This plate joins a prosthetic hand to its wrist. x runs to the fingers from the wrist joint; y (to the thumb) and z (to the back) run from the wrist axis. Sizes in mm.
- Wrist spigot at x 0: pilot 29.9 x 1.4; three M3 screws on radius 9, the first on +y. Its cable socket, 8 mm across, stands out in the middle to x 2; the cable, four cores, turns off from there toward -y.
- Thumb bearing 5 x 11 x 5 at y 17.5, z -6, from x 2.5 to 7.5.
- Thumb drive, standing on x 7.5: M2.5 screws at (1.5, -14.6) and (-9, -6.2); 2.5 dowels at (-4, -12.5) and (-10, 6).
- Palm frame, z 9.5 to 14, butting at x 7.5: M3 threads at x 15, y -9, 0, 9; 2 mm dowels at x 10.5, y ±10.5, pressed into both; their holes are reamed through plate and frame together, with the thumb's two bearing seats lined up on a mandrel.
- Covers: bored to radius 23.4, and 15.7 round the bearing; M2 screws at x 5, 40° and 213° from y.
- Loads: 500 N along -x; 152 N along +x at z -20.
- 300 a year.

Four neighbours must line up on this piece, so I mill it from one block of 7075-T6.

The bearing and the drive fix a 7.5 mm plate. Its outline is a 46.6 mm circle with a lobe of 15.4 mm radius round the thumb bearing. It stays just inside the covers wherever they reach. The frame butts against the plate's face, so the 500 N push goes straight across without loading a screw.

The pull is harder. A lug 27 mm wide and 4 thick reaches 12.5 mm out over the frame and takes its screws and dowels. From the lug's middle the load hangs 36 mm lower: 152 N x 0.036 m = 5.5 N m. Across the three 3.2 mm holes, 17.4 mm of width remains, which gives 118 MPa, far below yield.

An 8.8 mm hole with a slot toward -y lets the cable turn off. The dowel holes are 0.02 mm under size for a press fit. The lug's two are reamed with the frame screwed on, not before.

The part in CadQuery (millimetres):

```python
"""Base plate. Built along its own z, which is the hand's x."""

import math
import cadquery as cq

SWING_AXIS = (17.5, -6)  # y, z
DOWEL_D = 2.5
PIN_D = 2
PRESS = 0.02  # a plain dowel's hole in aluminium is reamed so much under size
BASE_R, BASE_T, LOBE_R, BAND_CORNER = 23.3, 7.5, 15.4, (10.2, -19.5)
BASE_LUG = (27, 14, 18, 20)  # width, underside, top, end
FRAME_SCREWS, FRAME_SCREW_X = (-9, 0, 9), 15
HOUSING_SCREWS = [(1.5, -14.6), (-9, -6.2)]
HOUSING_DOWELS = [(-4, -12.5), (-10, 6)]
BASE_DOWELS = [(10.5, y) for y in (-10.5, 10.5)]
WRIST_SCREW_X = 5
WRIST_SCREWS = (213, 40)
PILOT = (30, 1.5)
WRIST_BOLT_R = 9


def polar(radius, angle):
    return radius * math.cos(math.radians(angle)), radius * math.sin(math.radians(angle))


def two_circles(a, ra, b, rb):
    """Two circles and what lies between their common tangents."""
    way = math.degrees(math.atan2(b[1] - a[1], b[0] - a[0]))
    spread = math.degrees(math.acos((ra - rb) / math.dist(a, b)))
    touch = lambda centre, r, angle: tuple(c + v for c, v in zip(centre, polar(r, angle)))
    return (
        cq.Workplane("XY")
        .moveTo(*touch(a, ra, way + spread))
        .threePointArc(touch(a, ra, way + 180), touch(a, ra, way - spread))
        .lineTo(*touch(b, rb, way - spread))
        .threePointArc(touch(b, rb, way), touch(b, rb, way + spread))
        .close()
    )


def wrist_bolts():
    return [polar(WRIST_BOLT_R, 120 * k) for k in range(3)]


width, under, top, end = BASE_LUG

# the inside corners, rounded for the cutter, lie on the base circle
base = (
    cq.Workplane("XY")
    .circle(BASE_R)
    .extrude(BASE_T)
    .union(two_circles(SWING_AXIS, LOBE_R, BAND_CORNER, 3.2).extrude(BASE_T))
    .edges("|Z")
    .filter(lambda e: abs(math.hypot(e.Center().x, e.Center().y) - BASE_R) < 0.01)
    .fillet(3.2)
)

lug = (
    cq.Workplane("XY", origin=(0, (under + top) / 2, BASE_T))
    .rect(width, top - under)
    .extrude(end - BASE_T)
    .edges("|Z")
    .fillet(1)
)
base = base.union(lug)

base = base.cut(cq.Workplane("XY").circle(PILOT[0] / 2).extrude(PILOT[1]))

# way for the wrist cable
base = base.cut(cq.Workplane("XY").circle(4.4).extrude(BASE_T))
base = base.cut(cq.Workplane("XY").center(-5.5, 0).slot2D(11 + 5.5, 5.5).extrude(BASE_T))

swing = cq.Workplane("XY", origin=(*SWING_AXIS, BASE_T))
base = base.cut(swing.circle(5.51).extrude(-5))  # bearing 685, bonded in
base = base.cut(swing.circle(4.5).extrude(-5.3))

for d, places in ((3, wrist_bolts()), (2.5, HOUSING_SCREWS), (DOWEL_D - PRESS, HOUSING_DOWELS)):
    base = base.cut(cq.Workplane("XY").pushPoints(places).circle(d / 2).extrude(BASE_T))

for d, places in (
    (3.2, [(y, FRAME_SCREW_X) for y in FRAME_SCREWS]),
    (PIN_D - PRESS, [(y, x) for x, y in BASE_DOWELS]),
):
    base = base.cut(
        cq.Workplane("XZ", origin=(0, top, 0)).pushPoints(places).circle(d / 2).extrude(top - under)
    )

for a in WRIST_SCREWS:
    inward = cq.Plane(origin=(*polar(BASE_R + 1, a), WRIST_SCREW_X), normal=(*polar(-1, a), 0))
    base = base.cut(cq.Workplane(inward).circle(1).extrude(7))

result = base
```
